A motion sensor rides on the outside of a diver's thigh and has to follow the leg without wobbling. Its holder is sewn to a webbing strap round the thigh.

The sensor case is 42 mm wide, 66 mm long and 26 mm deep, with its back on the strap. It weighs about 0.13 kg. The strap is 38 mm wide and curves round the thigh with an outside radius of 71.5 mm; its lower edge lies 3 mm above the case's lower end. Two cables leave through the upper 42 mm end, which must stay open.

- Hold the case in any attitude, also head down, with no clip or screw.
- Let the case be pulled out upward for service.
- Provide edges that can be sewn down beside the case.
- Stand sea water and repeated stretching.
- Twenty a year.

Grip without a fastener means that the holder itself must be elastic, so it is cut from 1.5 mm rubber-backed stretch cloth and folded over a form.

The main wall goes over both sides and the front of the case. Its front is 38 mm wide between the folds, 4 mm less than the case, so that the stretched cloth holds by the friction of its rubber backing. An undersize of 0.4 mm would stretch the cloth by 1%, less than the error of cutting and sewing. With cloth of 1 MPa, 38 mm of wall on the strap and a friction of 0.5, the two sides would then hold 0.55 N, and the case weighs 1.3 N. At 38 mm the front stretches by 10% and holds 6 N. If the cloth creeps round the folds until the side walls share the stretch, 4% is left, which still holds 2.3 N.

Beside the case the round strap has fallen away 3.3 mm, so side walls that ran only 3 mm past the case's back would give the seam nothing to catch. Each wall has another 10 mm, turned outward and sewn flat on the strap. The walls spread to 42 mm there, so that the case's back fits between the seams. The upper 16 mm of the walls stand above the strap and stay unsewn.

A band 32 mm wide folds under the lower end to stop the case from sliding through. Its corners stay open, so water drains and the cloth needs no difficult corner seam. If the band ended level with the case's back, 3 mm below the strap, nothing would hold that end, and the case could push it open. So it runs 16 mm further, and its end is turned up behind the strap's lower edge, where 10 mm of it is sewn.

At the top the pocket ends 9 mm short of the case. That keeps the cloth away from the cables and leaves an end to hold when the case is pulled out.

CAD program (OpenSCAD, mm):

```openscad
// Sensor pocket.

$fn = 96;

WEB_T = 1.5;
SENSOR = [42, 66, 4];
SENSOR_H = 22;
SENSOR_LID_T = 4;
FRONT_W = 38;  // between the folds; the case stretches it by 10%
STRAP_R = 71.5;  // outside of the strap, which is as thick as the cloth
STRAP_EDGES = [-30, 8];  // its lower and upper edge
SEAM = 10;  // so much of each wall and of the band is sewn to the strap

x = (FRONT_W + WEB_T) / 2;
depth = SENSOR_H + SENSOR_LID_T + WEB_T / 2;
bottom = -(SENSOR[1] + WEB_T) / 2;
foot = (SENSOR[0] + WEB_T) / 2;
behind = STRAP_R - 1.5 * WEB_T;

function reversed(points) = [for (k = [len(points) - 1 : -1 : 0]) points[k]];

// Unit vector to the left of the way from p to q.
function left(p, q) = let (d = [q[0] - p[0], q[1] - p[1]]) [-d[1], d[0]] / norm(d);

// A path of [x, y, corner radius], so far to its left.
function beside(points, distance) = [
    for (k = [0 : len(points) - 1])
        let (
            last = len(points) - 1,
            p = points[k],
            a = left(points[max(k - 1, 0)], points[max(k, 1)]),
            b = left(points[min(k, last - 1)], points[min(k + 1, last)]),
            turn = sign(cross(a, b)),
            centre = [p[0], p[1]] + (a + b) * turn * p[2] / (1 + a * b),
            from = atan2(a[1], a[0]),
            sweep = atan2(cross(a, b), a * b),
            steps = p[2] > 0 ? 24 : 0
        )
        for (i = [0 : steps])
            let (t = from + sweep * i / max(steps, 1))
            centre + (distance - turn * p[2]) * [cos(t), sin(t)]
];

// Bent sheet or webbing along its middle line.
module strip(points, thickness) {
    polygon(concat(
        beside(points, thickness / 2),
        reversed(beside(points, -thickness / 2))
    ));
}

function arc(a, b, radius, steps = 32) = [
    for (i = [0 : steps])
        let (t = a + (b - a) * i / steps)
        radius * [sin(t), cos(t)]
];

// Webbing in an arc about the thigh's axis, from one x to another.
module round_strap(start, end, radius, thickness) {
    a = asin(start / radius);
    b = asin(end / radius);
    translate([0, -STRAP_R])
        polygon(concat(
            arc(a, b, radius + thickness / 2),
            reversed(arc(a, b, radius - thickness / 2))
        ));
}

// An upright outline, extruded from one y to another.
module along_y(start, end) {
    translate([0, end, 0])
        rotate([90, 0, 0])
            linear_extrude(height = end - start)
                children();
}

// Stretch cloth round three sides of the case and under it, drawn as sewn to the strap, before the case stretches it.
// The origin is the middle of the case's back; y points to its upper end, z away from the strap.
module sensor_pocket() {
    along_y(bottom + 4, 24)
        strip([[-foot, -3, 0], [-x, depth, 2.5], [x, depth, 2.5], [foot, -3, 0]], WEB_T);

    difference() {
        translate([-16, 0, 0])
            rotate([90, 0, 90])
                linear_extrude(height = 32)
                    strip([[0, depth, 0], [bottom, depth, 2.5], [bottom, -5, 0]], WEB_T);
        // the band's fold follows the thigh and ends within the cloth behind the strap
        translate([0, 50, -STRAP_R])
            rotate([90, 0, 0])
                cylinder(r = behind + WEB_T / 4, h = 100, $fn = 360);
    }

    // its end, behind the strap
    along_y(bottom - WEB_T / 2, STRAP_EDGES[0] + SEAM)
        round_strap(-16, 16, behind, WEB_T);

    // the walls' edges, on the strap
    for (side = [-1, 1])
        along_y(bottom + 4, STRAP_EDGES[1])
            round_strap(side * foot, side * (foot + SEAM), STRAP_R + WEB_T / 2, WEB_T);
}

sensor_pocket();
```
